Each of a motor stator's twelve teeth is a pack of 0.5 mm sheets, 36 mm in the bore and 56.09 across the closed ring, with a tooth 5 mm wide, a slot from 19.3 to 24.5 mm from the axis and a tip 7.8 wide. The sheets at both pack ends must carry flux too and lock to their neighbours by 1.2 mm pegs at 21.9 and 26.4 mm from the axis, and to the next tooth by a tongue of radius 0.5 at 26.7, yet leave room for a plastic skirt, 0.8 thick, that reaches 1.9 mm into the pack behind the slot's film, and along the slot's floor up to 4.5 mm from the tooth's middle. With 96 in a motor, 5.76 million are needed a year.

The skirt needs 0.8 mm along the tooth and the slot's floor, so I take that off the iron: the tooth narrows to 3.4 mm, and the slot's floor moves out to 25.3 up to 4.5 mm from the tooth's middle, where the skirt ends; beyond that it stays at 24.5. The tip shrinks to 6.4 mm, so that the skirt can clip over it. Four sheets at each end make 2.0 mm, just over the skirt's 1.9. That costs 8 of 43 sheets a third of their tooth width, about 6 % of the tooth's iron.

Bore, outside, tongue and groove stay as in the other sheets, with 0.05 mm of play round the tongue, so the ring closes as before. Half-shears 0.25 mm high form a peg on one face and a pit on the other. The pit is 0.01 narrower, and the sheets hold together without glue.

Electrical steel M400-50A is 0.5 mm thick, like the neighbours. At millions a year, only a progressive die makes sense, and it can stack the pack as well. But with pegs on every sheet, each pack would lock on to the next. So the sheet at the pack's peg end, 12 of the 96, has two 1.19 mm holes right through in place of its pegs and pits. Its neighbour's pegs still hold it, and the tooth keeps 1.1 mm on each side of the hole. The die cuts these holes with punches that come into play once in 43 sheets. The program draws the other 84 sheets, and these 12 when PIERCED is set to True.

The part in build123d (millimetres):

```python
"""End lamination."""

import math
from build123d import *

STATOR_D = 56
SLOTS = 12
SHEET = 0.5
STATOR_BORE, SHRINK_FIT = 36, 0.09  # the frame goes on at 140 C; a third of the fit is lost when the motor is hot
TOOTH_W = 5
SLOT_OUT = 24.5
TONGUE_AT_R, TONGUE_R, TONGUE_PLAY = 26.7, 0.5, 0.05
STATOR_PEGS, STATOR_PEG_D, PEG_H = [(0, 21.9), (0, 26.4)], 1.2, 0.25  # half-shears, which lock each sheet into the next
PEG_FIT = 0.01  # a pit is so much narrower than a peg
PIERCED = False  # True for the sheet at the pack's peg end, 12 of the 96: holes right through part it from the next pack
SKIRT_T = 0.8
END_TIP_W, END_TIP_Y, END_SLOT_IN = 6.4, 18.2, 18.7
CHEEK_HALF_W = 4.5


def polar(radius, degrees):
    return radius * math.cos(math.radians(degrees)), radius * math.sin(math.radians(degrees))


def circles(places, diameter):
    with BuildSketch() as sketch:
        with Locations(*places):
            Circle(diameter / 2)
    return sketch.sketch


HALF_PITCH = 180 / SLOTS


def wedge(radius):
    """One tooth's share of the stator, about +Y."""
    with BuildSketch() as share:
        Polygon((0, 0), polar(2 * radius, 90 - HALF_PITCH), polar(2 * radius, 90 + HALF_PITCH), align=None)
        Circle(radius, mode=Mode.INTERSECT)
    return share.sketch


def both_sides(points):
    """A polygon beside the tooth, and its mirror image."""
    with BuildSketch() as pair:
        Polygon(*points, align=None)
        mirror(about=Plane.YZ)
    return pair.sketch


END_SLOT_EDGE = [(CHEEK_HALF_W, SLOT_OUT), (CHEEK_HALF_W, SLOT_OUT + SKIRT_T), (TOOTH_W / 2 - SKIRT_T, SLOT_OUT + SKIRT_T),
                 (TOOTH_W / 2 - SKIRT_T, END_SLOT_IN), (END_TIP_W / 2, END_TIP_Y)]


def segment_outline(edge):
    """Yoke, tooth and tip; the tongue on one edge of the yoke lies in the next segment's groove."""
    with BuildSketch() as outline:
        add(wedge((STATOR_D + SHRINK_FIT) / 2))
        Circle(STATOR_BORE / 2, mode=Mode.SUBTRACT)
        add(both_sides([(edge[-1][0], 0), (STATOR_D / 2, 0), (STATOR_D / 2, SLOT_OUT), *edge]), mode=Mode.SUBTRACT)
        with Locations(polar(TONGUE_AT_R, 90 + HALF_PITCH)):
            Circle(TONGUE_R)
        with Locations(polar(TONGUE_AT_R, 90 - HALF_PITCH)):
            Circle(TONGUE_R + TONGUE_PLAY, mode=Mode.SUBTRACT)
    return outline.sketch


outline = segment_outline(END_SLOT_EDGE)
pegs = STATOR_PEGS
peg_d = STATOR_PEG_D

with BuildPart() as lamination:
    extrude(outline, amount=SHEET, dir=(0, 0, 1))
    if not PIERCED:
        extrude(circles(pegs, peg_d), amount=SHEET + PEG_H)
    extrude(circles(pegs, peg_d - PEG_FIT), amount=SHEET if PIERCED else PEG_H, mode=Mode.SUBTRACT)

result = lamination.part
```
